The battery end of a crop-spraying drone is an open-topped housing of glass-filled nylon, which needs a cover against sun, spray and knocks, 5,000 a year. With x from the centre plane and y aft from mid-body, its level rim runs through (±163, 89), (±163, 254), (±74, 289), (±64, 315) and (0, 328), has M3 threads at (±140, 111), (±96, 205), (±42, 310), (±203, 180) and (±176, 241), and is level with two hinge shoulders to be covered as well, whose outer corners lie at (±235, 188) and (±201, 262) and whose edges meet the housing's sides at y = 141 and 253. A battery of 236 x 91 mm, its front at y = 85, comes straight down inside the rim into a bay with walls at x = ±122 and y = 186, and its plug slides on to a 130 x 32 mm connector centred at y = 207, so both must stay open from above.

The battery has to pass, so the cover is a U round the bay, with a wing over each shoulder and a hump at the tail. I mould it in ASA, which keeps its colour and toughness in the sun, with a 2.2 mm wall. The opening follows the bay and runs on, narrower, round the connector with 1.5 mm to spare. Above a shelf 7 mm over the rim its sides lean back 12°, so they guide the battery in.

Each wing's root corners lie inside the housing at (±151, 133.7) and (±151, 249.5), on the lines of the shoulder's front and rear edges. So the wing's wall runs along both edges, with 1.2 mm of its thickness on the shoulder and 1 mm outside. With the front corner at (±151, 140) the wing would fall up to 3.5 mm short of the shoulder's front edge beside the housing, and a gap up to 1.1 mm wide and some 20 mm long would let spray into the shoulder, which is hollow. With the rear one at (±151, 252) the wall would stand just outside the shoulder beside the housing, and leave a slit up to 0.6 mm wide and some 12 mm long that is open from below.

Ten M3 button screws stand in wells on 2.5 mm floors at rim level, so one short screw suits every place. ASA and filled nylon shrink by different amounts, and the outer screws are 406 mm apart. The 4.1 mm holes and 6.8 mm wells therefore leave 0.55 mm of room on each side of shank and head. Inside corners have a 1 mm radius where there is room for it.

The part in build123d (millimetres):

```python
"""Rear cover. x and y are those of the brief; z counts from the ground, and the housing's rim lies at z = 692."""

import math
from build123d import *

DRAFT = 0.6  # on the screw bosses and their wells; the walls have 1 degree or more
CORNER_R = 1  # the inside corners of the mouldings
CORNER_DEEP, CORNER_LEAST, CORNER_ANGLES = 5, 6.5, (45, 140)  # depth (4 is given for this cover), length and turn of a corner that is rounded; in a narrower wedge the radius would leave a lump
COWL_SHARP = [(154, 251, 709), (122, 186, 696)]
CUT = Mode.SUBTRACT
COMMON = Mode.INTERSECT
PIVOT_OFFSET = 22
PIVOT_X, PIVOT_Y = 203.5, 204
FRONT_Z, REAR_Z, END_Z = 600, 658, 636
FRONT_SWEEP, REAR_SWEEP = 23, 25
NOSE_Y, TAIL_Y = -348, 338
FACE_X = 22
SHOULDER_HALF = 34
FRONT_ROOTS = [(168, -150), (170, -186), (142.2, -257.6)]
REAR_PLAN = [(163, 89), (163, 254), (74, 289), (64, 315), (0, 328)]
REAR_RIM = REAR_Z + SHOULDER_HALF
REAR_ROOTS = [(163, 133.7), (163, 249.5)]  # taken 12 mm inward, to x = 151, they lie on the lines of the shoulder's front and rear edges
BAY_X = 122
BAY_BACK = 186
COWL_SCREWS = [(140, 111), (96, 205), (42, 310), (203, 180), (176, 241)]
COWL_SHELF, COWL_HUMP, COVER_WALL = 699, 739, 2.2
COVER_HOLE, COVER_WELL = 4.1, 6.8
DOCK_Y = 207
DOCK_SIZE = (130, 32)


def tan(angle):
    return math.tan(math.radians(angle))


def both(half):
    """A whole outline from its +x half, which is listed from front to rear."""
    return [*half, *((-x, y) for x, y in reversed(half) if x)]


def inset(outline, by):
    """The outline with each side moved inward."""
    sides = list(zip(outline, outline[1:] + outline[:1]))
    hand = math.copysign(1, sum(a[0] * b[1] - a[1] * b[0] for a, b in sides))
    inward = [Vector(a[1] - b[1], b[0] - a[0]).normalized() * hand for a, b in sides]
    moved = [Vector(p) + (m + n) * (by / (1 + m.dot(n))) for p, m, n in zip(outline, inward[-1:] + inward, inward)]
    return [(p.X, p.Y) for p in moved]


def prism(outline, z0, z1, draft=DRAFT, on=Plane.XY):
    """An outline extruded from z0 to z1, narrowing by its draft on the way."""
    ends = ((outline, z0), (inset(outline, abs(z1 - z0) * tan(draft)), z1))
    foot, top = ([on.from_local_coords((x, y, z)) for x, y in points] for points, z in ends)
    walls = [(foot[k - 1], foot[k], top[k], top[k - 1]) for k in range(len(outline))]
    return Solid(Shell([Face(Wire.make_polygon(points)) for points in (foot, top, *walls)]))


def post(at, d, z0, z1, draft=DRAFT, on=Plane.XY):
    """A round boss or core pin from z0 to z1, narrowing by its draft on the way."""
    base = Plane(on.from_local_coords((*at, z0)), x_dir=on.x_dir, z_dir=on.z_dir * math.copysign(1, z1 - z0))
    high = abs(z1 - z0)
    return Solid.make_cone(d / 2, d / 2 - high * tan(draft), high, base) if draft else Solid.make_cylinder(d / 2, high, base)


def hole(at, d, z0, z1, on=Plane.XY):
    return post(at, d, z0, z1, 0, on)


def sides(*solids):
    """Each feature, and its mirror image on the other side of the centre plane."""
    return [*solids, *(s.mirror(Plane.YZ) for s in solids)]


def faceted(facets, wall=0, mirrored=True):
    """The convex body behind the facets and their mirror images, set in by wall."""
    planes = list(facets)
    if mirrored:
        flip = lambda v: Vector(-v.X, v.Y, v.Z)
        planes += [Plane(flip(f.origin), z_dir=flip(f.z_dir)) for f in facets if abs(f.z_dir.X) > 1e-6]
    body = Solid.make_box(900, 1000, 1000, Plane((-450, -500, 0)))
    for plane in planes:
        body = body.split(plane.offset(-wall), keep=Keep.BOTTOM)
    return body.solid()


def wall_facet(a, b, z, lean=DRAFT):
    """The wall over the line from a to b, which leans outward as it rises."""
    out = Vector(b[1] - a[1], a[0] - b[0]).normalized()
    return Plane((*a, z), z_dir=(out.X, out.Y, -tan(lean)))


def level(z, way=1):
    return Plane((0, 0, z), z_dir=(0, 0, way))


def eased(outline, cut, *which):
    """The outline with some corners, or all, cut off."""
    points = []
    for k, p in enumerate(outline):
        near = (outline[k - 1], outline[(k + 1) % len(outline)])
        steps = [Vector(p) + (Vector(q) - Vector(p)).normalized() * cut for q in near] if k in which or not which else [Vector(p)]
        points += [(s.X, s.Y) for s in steps]
    return points


def inside_corners(part, deep=CORNER_DEEP, but=()):
    """The edges where two flat walls or ribs, both that deep, meet in an inside corner; but not those with their middle at one of the places, on either side."""
    flats, found = {}, []
    for face in part.faces().filter_by(GeomType.PLANE):
        for edge in face.edges():
            flats.setdefault(edge, []).append((face, edge % 0.5))
    for edge, pair in flats.items():
        middle = Vector(abs(edge.center().X), edge.center().Y, abs(edge.center().Z))
        if len(pair) == 2 and edge.length > CORNER_LEAST and all((middle - Vector(place)).length > 2 for place in but):
            (first, along), (second, _) = pair
            hollow = first.normal_at().cross(second.normal_at()).dot(along) < 0 and CORNER_ANGLES[0] < first.normal_at().get_angle(second.normal_at()) < CORNER_ANGLES[1]
            if hollow and any(all(face.is_inside(edge @ (k / 10) + face.normal_at().cross(way) * deep, 0.01) for face, way in pair) for k in (1, 3, 5, 7, 9)):
                found.append(edge)
    return found


def hinge(pivot, along, fold):
    along, fold = Vector(along), Vector(fold)
    return Plane(Vector(pivot) - fold * PIVOT_OFFSET, x_dir=along, z_dir=along.cross(fold))


def side_hinge(side, end, z, sweep):
    c, s = math.cos(math.radians(sweep)), math.sin(math.radians(sweep))
    return hinge((side * PIVOT_X, end * PIVOT_Y, z), (side * c, end * s, 0), (side * s, -end * c, 0))


def in_plan(frame, x, y):
    p = frame.from_local_coords((x, y, 0))
    return (p.X, p.Y)


HINGES = [side_hinge(side, -1, FRONT_Z, FRONT_SWEEP) for side in (1, -1)] + [side_hinge(side, 1, REAR_Z, REAR_SWEEP) for side in (1, -1)]
HINGES += [hinge((0, y, END_Z - PIVOT_OFFSET), (0, math.copysign(1, y), 0), (0, 0, -1)) for y in (NOSE_Y, TAIL_Y)]
FRONT_HINGE = HINGES[0]
REAR_HINGE = HINGES[2]


def shoulder_outline(frame, into):
    """A shoulder in plan; its root reaches that far into the housing's wall."""
    reach, roots = (30, FRONT_ROOTS) if frame is FRONT_HINGE else (50, REAR_ROOTS)
    return eased([in_plan(frame, FACE_X, -32), in_plan(frame, FACE_X, reach), *((x - into, y) for x, y in roots)], 5, 0, 1)


REAR_FRONT = REAR_PLAN[0][1]
COWL_PLAN = inset(both(REAR_PLAN), -1)
COWL_BASE = level(REAR_RIM - 10, -1)
COWL_FACETS = [wall_facet((0, REAR_FRONT - 1), COWL_PLAN[0], REAR_RIM, -2), *(wall_facet(*COWL_PLAN[k:k + 2], REAR_RIM, -2) for k in (0, 1)),
               wall_facet(*COWL_PLAN[:2], COWL_SHELF - 2, -33), wall_facet(*COWL_PLAN[1:3], COWL_SHELF - 2, -22), wall_facet((74, 296), (0, 296), REAR_RIM, -2),
               Plane((0, REAR_FRONT, 712), z_dir=(0, -0.07, 1)), COWL_BASE]
HUMP_FACETS = [wall_facet((0, 240), (80, 240), REAR_RIM, -14), wall_facet((83, 273), COWL_PLAN[3], REAR_RIM, -24), wall_facet((76, 240), (76, 300), REAR_RIM + 10, -30),
               wall_facet(*COWL_PLAN[3:5], REAR_RIM, -2), wall_facet(*COWL_PLAN[3:5], COWL_SHELF, -26), Plane((0, 253, COWL_HUMP + 1), z_dir=(0, 0.04, 1)), COWL_BASE]
COWL_MOUTH = [wall_facet((BAY_X, 60), (BAY_X, 210), COWL_SHELF, 12), wall_facet((BAY_X, 210), (60, 243), COWL_SHELF, 12), wall_facet((60, 243), (0, 243), COWL_SHELF, 12), level(COWL_SHELF, -1)]
COWL_SCOOP = [wall_facet((0, 300), (30, 300), 712, 12), wall_facet((28, 300), (33, 330), 712, 8), level(712, -1)]


def cowl_body(wall):
    """The U round the battery, with its wings over the shoulders and the hump at the tail."""
    with BuildPart() as body:
        add([faceted(COWL_FACETS, wall), faceted(HUMP_FACETS, wall)])
        add(sides(prism(inset(shoulder_outline(REAR_HINGE, 12), wall - 1.3), REAR_RIM - 10, COWL_SHELF + 1 - wall, 2)))
        add([faceted(COWL_MOUTH, -wall), faceted(COWL_SCOOP, -wall)], mode=CUT)
        dock = DOCK_SIZE[0] / 2 + 1.5, DOCK_Y + DOCK_SIZE[1] / 2 + 1.5
        opening = both([(BAY_X - 0.5, 60), (BAY_X - 0.5, BAY_BACK), (dock[0], BAY_BACK), dock])
        add(prism(inset(opening, -wall), REAR_RIM - 11, 760, -1), mode=CUT)
    return body.part


with BuildPart() as bosses:
    add(sides(*(post(at, 10, REAR_RIM, 750, -DRAFT) for at in COWL_SCREWS)))
    add(cowl_body(1), mode=COMMON)
with BuildPart() as cowl:
    add(cowl_body(0))
    add(cowl_body(COVER_WALL), mode=CUT)
    split(bisect_by=level(REAR_RIM))
    fillet(inside_corners(cowl.part, 4, COWL_SHARP), CORNER_R)
    add(bosses.part)
    add(sides(*(post(at, COVER_WELL, REAR_RIM + 2.5, 750, -DRAFT) for at in COWL_SCREWS), *(hole(at, COVER_HOLE, REAR_RIM, REAR_RIM + 3) for at in COWL_SCREWS)), mode=CUT)

result = cowl.part
```
